- Closes the drive end of a sealed servo motor, holds its front bearing and bolts it to a gearbox.
- Datum: gearbox face and shaft axis, distances toward the motor.
- Gearbox: 130 square, 110 H7 bore, four M8 on a 145 circle, on the diagonals. M8 washers need 15 across.
- Motor frame: ends at 17.5, bore 121. Four M5 threads at (37.5, 59) and its quarter turns; 3 mm dowel at (31.5, 61), 4 proud. A 1.5 mm O-ring seals the bore.
- Bearing: 52 × 15, from 11 to 26, housing shoulder 46.4 at most. A sprung plate with four M4 screws on a 74 circle, on the middle axes, clamps it; the ring must stand 0.15 proud.
- Oil seal: 38 × 7, from -0.5. A 34.2 mm snap ring passes through its seat.
- Loads: 935 N radial, 196 N axial, 19.3 N m.
- IP67; 12,000 a year.

At 12,000 a year a die casting in A380 gives ribs, pockets and bosses for nothing, and only faces, seats and holes are cut. The pilot is turned to 109.98 mm, 4 high, with a 0.5 mm lead-in. The rear spigot is 120.98 mm, so it centres the bearing in the frame with 0.02 mm of play. Its groove squeezes the O-ring from 1.5 to 1.15 mm.

The bearing seat ends on a ledge 46.35 mm across, just inside the bearing's limit. Hub and screw bosses are faced at 25.85, which leaves the ring 0.15 proud for the plate to spring onto. Behind the seal a 35 mm hole lets the snap ring through.

The ears are 13 mm thick. A pocket 3.5 wide and 9 deep curves round each bolt's seat, so the corner casts without a thick lump and 3 mm of wall stays between it and the hole. On the shaft's side, the pocket at the ear's root is 3 mm wide. At 4.5 mm it would leave only 1.9 mm of wall, and the 15 mm washer would overhang it by 1.1 mm; at 3 mm, 3.4 mm of wall stays there and the washer lies wholly on the ear, 0.4 mm clear of the pocket. The M5 heads sink into edge notches 7.5 deep, 2.5 mm below the gearbox face. A 3 mm web with eight ribs ties hub to rim.

The model, in CadQuery:

```python
"""Front flange."""

from math import cos, radians, sin, tan
import cadquery as cq

STOCK = 0.5                              # left on the casting for machining
DRAFT, DRAFT_IN = 1.2, 2.5               # degrees, outside and inside of die castings
LEAD = 0.5                               # lead-in chamfer
EDGE_BREAK = 0.3                         # chamfer on the cut edges that a hand meets
CLEAR = {3: 3.4, 4: 4.5, 5: 5.5}         # clearance holes by thread
PITCH = {3: 0.5, 4: 0.7, 5: 0.8}
FLANGE, ACROSS_CORNERS = 130, 174
HALF = FLANGE / 2
EAR_T, FLANGE_T = 13, 17.5
PILOT_D, PILOT_H = 110, 4
MOUNT_CIRCLE, MOUNT_D = 145, 9
PILOT_WALL, RECESS_AT, WEB = 4.5, 1, 3
RECESS_D = PILOT_D - 2 * PILOT_WALL
NOSE_D, NOSE_AT, NOSE_STEP_D, NOSE_STEP = 57, -2, 44, 1
FRONT_RIB_W = 10
NOTCH_W, NOTCH_DEPTH = 12, 7.5
TIE = (37.5, 59)                         # one of the four M5 screws at each end of the frame
DOWEL = (31.5, 61)
DOWEL_D = 3
DOWEL_DEPTH = 5
DOWEL_PLAY = 0.2
SPIGOT_L, SPIGOT_PLAY, RIM_D = 6, 0.02, 115   # the spigot centres the front bearing in the frame
RING_DEPTH = 1.15
RING_W = 2
RING_LAND = 1.5
RIB_T, HUB_WALL = 2.5, 3.5
POCKET_R, LOBE_POCKETS = 61.8, [(-40.5, -15.5), (15.5, 28)]
BOLT_SEAT_D = 15                         # behind each ear, for an M8 cap screw on a washer ISO 7092
EAR_POCKET_W, EAR_POCKET_ARC = 3.5, (-35, 145)             # it curves round that seat, from and through degrees
ROOT_POCKETS = [(42, 6, 3, 14), (54.5, 6, 3, 7.5)]         # from and through degrees, width, depth; the first stays clear of the bolt's washer
FRONT_BEARING = (25, 52, 15, 33.6)
FRONT_BEARING_AT = 11
KEEPER_AT = FRONT_BEARING_AT + FRONT_BEARING[2]
KEEPER_CIRCLE = 74
KEEPER_BOSS = 8
KEEPER_THREAD, KEEPER_DRILL = 9.5, 12
KEEPER_NIP = 0.15                        # the ring stands so far out of its hub; the screws spring the keeper's corners down onto their bosses
HUB_END_AT = KEEPER_AT - KEEPER_NIP
FRONT_LEDGE_D = 46                       # the 6205 takes a housing shoulder of 46.4 at most
SEAL_D = 38
SEAL_W = 7
SEAL_AT = -0.5
SEAL_STOP_D, SEAL_STOP_T = 35, 2         # the snap ring, 34.2 across when spread, goes in through this hole
TOP_HALF, SIDE_HALF, WAIST_R, BLEND_R = 43, 42.5, 64.5, 6
VOID_WALL = 2.5
FRONT_BORE = 121


def lean(depth, degrees=DRAFT_IN):
    """How far a drafted wall moves over its depth."""
    return depth * tan(radians(degrees))


def turned(point, degrees):
    a = radians(degrees)
    return point[0] * cos(a) - point[1] * sin(a), point[0] * sin(a) + point[1] * cos(a)


def around(point, count, start=0):
    return [turned(point, start + 360 / count * k) for k in range(count)]


TIES = around(TIE, 4)
MOUNTS = around((MOUNT_CIRCLE / 2, 0), 4, 45)
KEEPER_SCREWS = around((KEEPER_CIRCLE / 2, 0), 4)


def section(points):
    """A closed outline through (u, v) or (u, v, corner radius)."""
    sketch = cq.Sketch().polygon([p[:2] for p in [*points, points[0]]])
    for p in points:
        if len(p) > 2:
            corner = cq.selectors.NearestToPointSelector((p[0], p[1], 0))
            sketch = sketch.vertices(corner).fillet(p[2]).reset()
    return sketch


def revolved(points):
    """A half section (radius, z) turned round the z axis."""
    return cq.Workplane("XZ").placeSketch(section(points)).revolve(360, (0, 0, 0), (0, 1, 0))


def cross_outline(inset=0):
    """The cross of the frame: flat top and bottom, stepped corners; all of it moved inward by inset."""
    return (
        cq.Sketch()
        .circle(WAIST_R - inset)
        .rect(2 * (TOP_HALF - inset), FLANGE - 2 * inset)
        .rect(FLANGE - 2 * inset, 2 * (SIDE_HALF - inset))
        .clean()
        .vertices("not(<X or >X or <Y or >Y)")
        .fillet(BLEND_R + inset)
        .reset()
        .vertices("<X or >X or <Y or >Y")
        .fillet(0.8 - inset)
        .reset()
    )


def lobe_outline(inside_r, start, end, inset=0):
    """A hollow in the top lobes of the cross, from x = start to end and outside a circle."""
    return (
        cq.Sketch()
        .push([((start + end) / 2, HALF - VOID_WALL - inset - HALF / 4)])
        .rect(end - start - 2 * inset, HALF / 2)
        .reset()
        .circle(inside_r + inset, mode="s")
        .vertices()
        .fillet(1.4 - inset)
        .reset()
    )


def arc_slot(centre, radius, start, through, width):
    """A slot with round ends along an arc, from and through degrees."""
    end = start + through
    first, last = [(centre[0] + x, centre[1] + y) for x, y in (turned((radius, 0), start), turned((radius, 0), end))]
    return (
        cq.Sketch()
        .arc(centre, radius + width / 2, start, through)
        .arc(last, width / 2, end, 180)
        .arc(centre, radius - width / 2, start, through)
        .arc(first, width / 2, start + 180, 180)
        .assemble()
    )


def rib(start, end, width, height, degrees):
    """A rib along x that stands on z = 0, with draft, a rounded top and blended roots."""
    side = [(width / 2 + 1.2, -1), (width / 2 + 1.2, 0), (width / 2, 0, 0.8), (width / 2 - lean(height, degrees), height, 0.6)]
    outline = section([*side, *[(-p[0], *p[1:]) for p in side[::-1]]])
    return cq.Workplane("YZ", origin=(start, 0, 0)).placeSketch(outline).extrude(end - start)


def drafted(outline, z, amount, degrees=DRAFT_IN):
    """The outline, a function of its inset, extruded from z by amount, up or down, with all its walls leaning inward."""
    far = outline(lean(abs(amount), degrees)).moved(cq.Location((0, 0, amount)))
    return cq.Workplane("XY", origin=(0, 0, z)).placeSketch(outline(0), far).loft(ruled=True)


def spigot_cut(bore):
    """What the lathe takes from round a spigot that stands out from z = 0, with its O-ring groove and lead-in."""
    r, floor = (bore - SPIGOT_PLAY) / 2, bore / 2 - RING_DEPTH
    return [(FLANGE, 0), (r, 0), (r, RING_LAND), (floor, RING_LAND), (floor, RING_LAND + RING_W), (r, RING_LAND + RING_W),
            (r, SPIGOT_L - 2 * LEAD), (r - 2 * LEAD, SPIGOT_L + 2 * LEAD), (FLANGE, SPIGOT_L + 2 * LEAD)]


def screw_notch():
    """The notch in the flange's edge that sinks a screw's head."""
    return (
        cq.Workplane("XY", origin=(TIE[0], HALF, -STOCK))
        .slot2D(2 * (HALF - TIE[1]) + NOTCH_W, NOTCH_W, 90)
        .extrude(NOTCH_DEPTH + STOCK, taper=3)
    )


def flange_casting():
    """The front flange as it leaves the die; it parts at its front face."""
    face, floor, nose = -STOCK, RECESS_AT + WEB, NOSE_AT + NOSE_STEP
    seal, stop, seat = SEAL_D / 2 - STOCK, SEAL_AT + SEAL_W, FRONT_BEARING[1] / 2 - STOCK
    hub, end, ledge = FRONT_BEARING[1] / 2 + HUB_WALL, FLANGE_T + SPIGOT_L, FRONT_LEDGE_D / 2
    corners = cq.Workplane("XY", origin=(0, 0, face)).circle(ACROSS_CORNERS / 2).extrude(EAR_T - face, taper=DRAFT)
    body = (
        cq.Workplane("XY", origin=(0, 0, face))
        .rect(FLANGE, FLANGE)
        .extrude(EAR_T - face, taper=DRAFT)
        .intersect(corners)
        .union(drafted(cross_outline, face, FLANGE_T + 2 * STOCK, DRAFT))
        .cut(cq.Workplane("XY").circle(RIM_D / 2 + 1).extrude(2 * FLANGE_T, both=True))
    )
    # pilot, web, nose with the seal's seat, bearing hub and spigot
    body = body.union(revolved([
        (SEAL_STOP_D / 2, stop - STOCK), (seal - lean(SEAL_W), stop - STOCK), (seal, nose), (NOSE_STEP_D / 2 - 0.1, nose), (NOSE_STEP_D / 2, NOSE_AT),
        (NOSE_D / 2 - 0.3, NOSE_AT, 0.8), (NOSE_D / 2, RECESS_AT, 0.8), (RECESS_D / 2 - 0.4, RECESS_AT, 0.8), (RECESS_D / 2, -PILOT_H - STOCK),
        (PILOT_D / 2 + STOCK - 0.15, -PILOT_H - STOCK), (PILOT_D / 2 + STOCK, face), (FRONT_BORE / 2 + STOCK + 0.2, face),
        (FRONT_BORE / 2 + STOCK + 0.2, FLANGE_T + STOCK), (FRONT_BORE / 2 + STOCK, end), (RIM_D / 2, end), (RIM_D / 2 - lean(end - floor, 1.5), floor, 1),
        (hub + lean(KEEPER_AT - floor, DRAFT), floor, 1.5), (hub, HUB_END_AT + STOCK), (seat + 0.2, HUB_END_AT + STOCK),
        (seat + 0.2 - lean(FRONT_BEARING[2]), FRONT_BEARING_AT + STOCK), (ledge + 0.2, FRONT_BEARING_AT + STOCK), (ledge - 0.2, floor - 1, 0.6),
        (ledge - 1.8, floor - 1, 0.6), (ledge - 2.1, stop + SEAL_STOP_T), (SEAL_STOP_D / 2 + 0.2, stop + SEAL_STOP_T)]))
    # four diagonal ribs in the recess
    front_rib = (
        rib(NOSE_STEP_D / 2 + 2, RECESS_D / 2 + 1, FRONT_RIB_W + 0.5, RECESS_AT - NOSE_AT - 0.1, 8)
        .rotate((0, 0, 0), (1, 0, 0), 180)
        .translate((0, 0, RECESS_AT + 0.1))
    )
    for k in range(4):
        body = body.union(front_rib.rotate((0, 0, 0), (0, 0, 1), 45 + 90 * k))
    # eight ribs behind the web, four of them with a boss for the keeper
    back_rib = rib(hub - 1, RIM_D / 2 + 1, RIB_T + 0.5, EAR_T - floor, DRAFT_IN).translate((0, 0, floor - 0.1))
    for k in range(8):
        body = body.union(back_rib.rotate((0, 0, 0), (0, 0, 1), 45 * k))
    body = body.union(
        cq.Workplane("XY", origin=(0, 0, floor - 1))
        .pushPoints(KEEPER_SCREWS)
        .circle(KEEPER_BOSS / 2 + 0.3)
        .extrude(HUB_END_AT + STOCK - floor + 1, taper=DRAFT)
    )
    # pockets in the lobes, at the roots of the ears and round the bolts' seats
    top = FLANGE_T + STOCK
    pockets = [drafted(lambda inset: lobe_outline(POCKET_R, first, last, inset), top, WEB - top) for first, last in LOBE_POCKETS]
    for start, through, width, depth in ROOT_POCKETS:
        pockets.append(drafted(lambda inset: arc_slot((0, 0), POCKET_R + width / 2, start, through, width - 2 * inset), top, -depth))
    pockets.append(drafted(
        lambda inset: arc_slot(MOUNTS[0], (BOLT_SEAT_D + EAR_POCKET_W) / 2, *EAR_POCKET_ARC, EAR_POCKET_W - 2 * inset), EAR_T, floor - EAR_T))
    for pocket in [*pockets, screw_notch()]:
        for k in range(4):
            body = body.cut(pocket.rotate((0, 0, 0), (0, 0, 1), 90 * k))
    return body


def mounting_face(flange):
    """The turned face round the pilot."""
    return flange.faces("|Z").filter(lambda f: abs(f.Center().z) < LEAD).val()


def tapped(d, thread, drill):
    """A blind tapped hole that goes down from z = 0, with its countersink and the drill's point."""
    core = (d - PITCH[d]) / 2
    return revolved([(0, 0), (d / 2 + 0.2, 0), (d / 2, -0.2), (d / 2, -thread), (core, -thread), (core, -drill), (0, -drill - lean(core, 20))])


def reamed(d, depth):
    """A blind reamed hole that goes down from z = 0, with its lead-in and the drill's point."""
    core = d / 2 - 0.1
    return revolved([(0, 0), (d / 2 + 0.3, 0), (d / 2, -0.3), (d / 2, -depth), (core, -depth), (core, -depth - 1), (0, -depth - 1 - lean(core, 20))])


pilot, seal, seat, stop = PILOT_D / 2 - 0.01, SEAL_D / 2, FRONT_BEARING[1] / 2, SEAL_AT + SEAL_W
nose, over = NOSE_AT + NOSE_STEP, KEEPER_AT + 2
part = flange_casting()
# turned: face and pilot; seal seat; spigot; hub face and bearing seat (H7)
for cut in ([(FLANGE, 0), (pilot, 0), (pilot, LEAD - PILOT_H), (pilot - LEAD, -PILOT_H), (RECESS_D / 2 - 1, -PILOT_H), (RECESS_D / 2 - 1, -2 * PILOT_H), (FLANGE, -2 * PILOT_H)],
            [(0, nose - LEAD), (seal + 2 * LEAD, nose - LEAD), (seal, nose + LEAD), (seal, stop), (0, stop)],
            [(r, FLANGE_T + z) for r, z in spigot_cut(FRONT_BORE)],
            [(0, FRONT_BEARING_AT), (seat, FRONT_BEARING_AT), (seat, HUB_END_AT - LEAD), (seat + LEAD, HUB_END_AT), (RIM_D / 2, HUB_END_AT), (RIM_D / 2, over), (0, over)]):
    part = part.cut(revolved(cut))
part = part.cut(cq.Workplane("XY").pushPoints(MOUNTS).circle(MOUNT_D / 2).extrude(FLANGE_T, both=True))
# edges broken: the face's outline with its notches, and both mouths of the mounting holes
mouths = part.edges("%CIRCLE").filter(lambda e: abs(e.radius() - MOUNT_D / 2) < 1e-3).vals()
part = part.newObject([*mounting_face(part).outerWire().Edges(), *mouths]).chamfer(EDGE_BREAK)
part = part.cut(
    cq.Workplane("XY", origin=(0, 0, NOTCH_DEPTH))
    .pushPoints(TIES)
    .circle(CLEAR[5] / 2)
    .extrude(FLANGE_T - NOTCH_DEPTH)
)
for x, y in KEEPER_SCREWS:
    part = part.cut(tapped(4, KEEPER_THREAD, KEEPER_DRILL).translate((x, y, HUB_END_AT)))
part = part.cut(reamed(DOWEL_D + DOWEL_PLAY, DOWEL_DEPTH).translate((*DOWEL, FLANGE_T)))

result = part
```
